This part takes the turn of a toy's hand crank forward to the gear under its turntable.

All distances run back from the middle of the front pinion.
- Front pinion: 15 mm long over its hubs, fixed on the shaft. The shaft mustn't creep backward out of it.
- Rear pinion: also 15 mm long. It turns with the shaft but slides along it, its middle moving from 147.5 to 176.3 mm. It must be driven over its whole travel.
- Both pinions have 6.4 mm hubs that run in bearings; their bores are made to suit the shaft.
- Torque: 0.225 N m, from 30 N on the crank.
- The crank shouldn't feel springy.
- Room: from −12.1 to +183 mm, through a 4.8 mm hole.
- Dry, indoors; 50,000 a year.

One pinion has to slide and still be driven, so the section itself should carry the torque. A 3 mm square does that along its whole length, without flats or keys. Its diagonal of 4.2 mm clears the 4.8 mm hole and leaves a wall in the 6.4 mm hubs.

Stiffness settles the material. Over 176 mm, 0.225 N m twists a steel square by 2.5°; acetal of the same size would wind up by about half a turn. The shear stress in steel is 225 / (0.208 × 27) = 40 MPa, so mild steel is enough.

Drawn square bar is sawn to 194 mm, drilled, tumbled to take off the burrs and zinc plated. No face needs machining.

The shaft ends at 182.6 mm, beyond the rear pinion's teeth even when that is right out. A 1.5 mm hole, 2.9 mm from the front end, takes a cross pin just ahead of the front pinion's hub, which stops the creep.

CAD program (build123d, mm):

```python
"""Shaft. Z runs back from its front end, which lies 11.4 mm ahead of the front pinion's middle.
SHAFT_FROM, SHAFT_TO and CROSS_PIN_Y run back from the turntable's axis, 31 mm ahead of that middle."""

from build123d import *

SHAFT_AF = 3
SHAFT_FROM = 19.6
SHAFT_TO = 213.6
CROSS_PIN_Y = 22.5
CROSS_PIN_D = 1.5


def bore(start, end, d):
    way = Vector(end) - Vector(start)
    return Solid.make_cylinder(d / 2, way.length, Plane(start, z_dir=way))


def cut(*solids):
    for solid in solids:
        add(solid, mode=Mode.SUBTRACT)


with BuildPart() as shaft:
    with BuildSketch():
        Rectangle(SHAFT_AF, SHAFT_AF)
    extrude(amount=SHAFT_TO - SHAFT_FROM)
    cut(bore((-SHAFT_AF, 0, CROSS_PIN_Y - SHAFT_FROM), (SHAFT_AF, 0, CROSS_PIN_Y - SHAFT_FROM), CROSS_PIN_D))

result = shaft.part
```
